Inside a robot's elbow, a wiring loom passes through the middle of a greased gear train. Design the fixed sleeve that separates the two, for 40 robots a year.

All distances run forward from the back face of an aluminium wall, 11 mm thick, with a 22 mm bore. The sleeve is held there and nowhere else. From 14 to 91 mm it passes through gears and a reducer whose smallest bore is 24 mm; the fastest part turns at about 2,600 rpm. From 91 to 98 mm a 22 × 35 × 7 lip seal, carried by the forearm, swings ±185° round it. Beyond that is a free 30 mm hole.

During assembly the loom's 16 mm plug must go through. Grease must not pass the wall. The only load is the seal's drag.

There are only 4 mm a side between the plug and the rotating bore. I divide them into 1 mm round the plug, a 2 mm wall and 1 mm of running clearance. That makes an 18 mm bore and a 22 mm outside.

So thin a wall, held at one end, calls for steel: C45 tube, turned with tailstock support and blackened. The seal runs directly on it, so its track, from 90 to 99 mm, is plunge-ground to Ra 0.2–0.8 µm before blackening: the spiral that turning leaves would wear the lip and carry grease under it.

The first 12 mm are turned to 22.06 mm and pressed into the 22 mm bore, which holds the sleeve and shuts off the grease without a screw or ring. It goes in from the gear side, and a tapered start guides it. The rest, on which the seal runs, is 21.94 mm.

It is 102 mm long. The full diameter lasts to 99 mm, past the seal, and the last 3 mm taper to 20 mm to open the seal's lip gently.

On sharp mouths of the 18 mm bore the loom would chafe as the forearm swings, so each has a 0.5 mm radius; at the tapered end that leaves 0.5 mm of the 1 mm rim.

The model, in build123d:

```python
"""Roll tube."""

from functools import cache
from build123d import *

ROLL_TUBE_D = 22
LEAD = 0.5
HERE = Location()
FROM_Y = Rot(90, 0, 0)


def spin(profile, at=HERE, mode=Mode.ADD):
    """Revolves a half section of (radius, z) points; a third number rounds that corner."""
    with BuildSketch(Plane(at * FROM_Y)) as half:
        outline(profile)
    revolve(half.sketch, Axis(at), mode=mode)


def outline(points, mode=Mode.ADD):
    """Sketches a polygon of (x, y) corners; a third number rounds that corner."""
    flat = [p[:2] for p in points]
    turn = sum(a[0] * b[1] - a[1] * b[0] for a, b in zip(flat, flat[1:] + flat[:1]))
    face = Face(Wire.make_polygon(flat if turn > 0 else flat[::-1]))
    for x, y, radius in (p for p in points if len(p) == 3):
        face = face.fillet_2d(radius, [face.vertices().sort_by_distance((x, y, 0))[0]])
    add(face, mode=mode)


ROLL_TUBE_PROFILE = [(9, 0, 0.5), (ROLL_TUBE_D / 2 - LEAD, 0), (ROLL_TUBE_D / 2 + 0.03, 1), (ROLL_TUBE_D / 2 + 0.03, 12), (ROLL_TUBE_D / 2 - 0.03, 13), (ROLL_TUBE_D / 2 - 0.03, 99),
                     (ROLL_TUBE_D / 2 - 1, 102), (9, 102, 0.5)]  # the bore's mouths are rounded, so that the loom doesn't chafe


def turned(profile):
    with BuildPart() as piece:
        spin(profile)
    return piece.part


@cache
def make_roll_tube():
    return turned(ROLL_TUBE_PROFILE)


result = make_roll_tube()
```
